Six levelling feet carry a robot station, and each needs something to screw into. The feet have M16 stems and are locked by a nut from above, so spanners must get at them beside the frame's tubes.

The same piece has to serve three kinds of steel tube: 50, 90 and 100 mm wide, all with a flat underside. Put the stem's axis 30 mm outside the tube's capped end or side face. The piece may reach no more than 60 mm beyond that face, or it adds to the floor area.

Each foot pushes up with as much as 3,500 N. It is also anchored to the floor, so it may pull when the arm stops hard. That makes 1,200 pieces a year.

With 1,200 a year and three kinds of tube, one flat plate is the cheapest answer. It is laser-cut from 12 mm S235, which welds to the frame without preparation.

The plate is 110 × 70 mm. It reaches 60 mm beyond the tube's face, the most allowed, and 50 mm under the tube for the weld. Its 70 mm width leaves a 10 mm ledge for a fillet weld on each side of the narrowest tube.

The foot bends it at the tube's face: 3,500 × 30 = 105,000 N·mm on a section of 70 × 12²/6 = 1,680 mm³, or 63 MPa. That is well inside the steel's 235 MPa.

The M16 thread runs through all 12 mm and is tapped in a jig. The lock nut above it takes out the play. Corners are rounded at 10 mm, since they stick out at ankle height.

The part in build123d (millimetres):

```python
"""Foot lug. Its thread is at the origin, and it reaches back under the frame along -x."""

from types import SimpleNamespace
from build123d import *

PLATE_T = 12
LUG = SimpleNamespace(length=110, w=70, hole=30)


def rectangle(x0, x1, y0, y1):
    return [(x0, y0), (x1, y0), (x1, y1), (x0, y1)]


outline = rectangle(LUG.hole - LUG.length, LUG.hole, -LUG.w / 2, LUG.w / 2)
t = PLATE_T
holes = [(16, [(0, 0)])]
windows = ()
corner = 10
slots = ()

with BuildPart() as part:
    with BuildSketch() as plan:
        Polygon(*outline, align=None)
        if corner:
            fillet(plan.vertices(), corner)
        for d, places in holes:
            with Locations(*places):
                Circle(d / 2, mode=Mode.SUBTRACT)
        for w, h, r, places in windows:
            with Locations(*places):
                RectangleRounded(w, h, r, mode=Mode.SUBTRACT)
        for d, travel, places in slots:
            with Locations(*places):
                SlotCenterToCenter(travel, d, mode=Mode.SUBTRACT)
    extrude(amount=t)

result = part.part
```
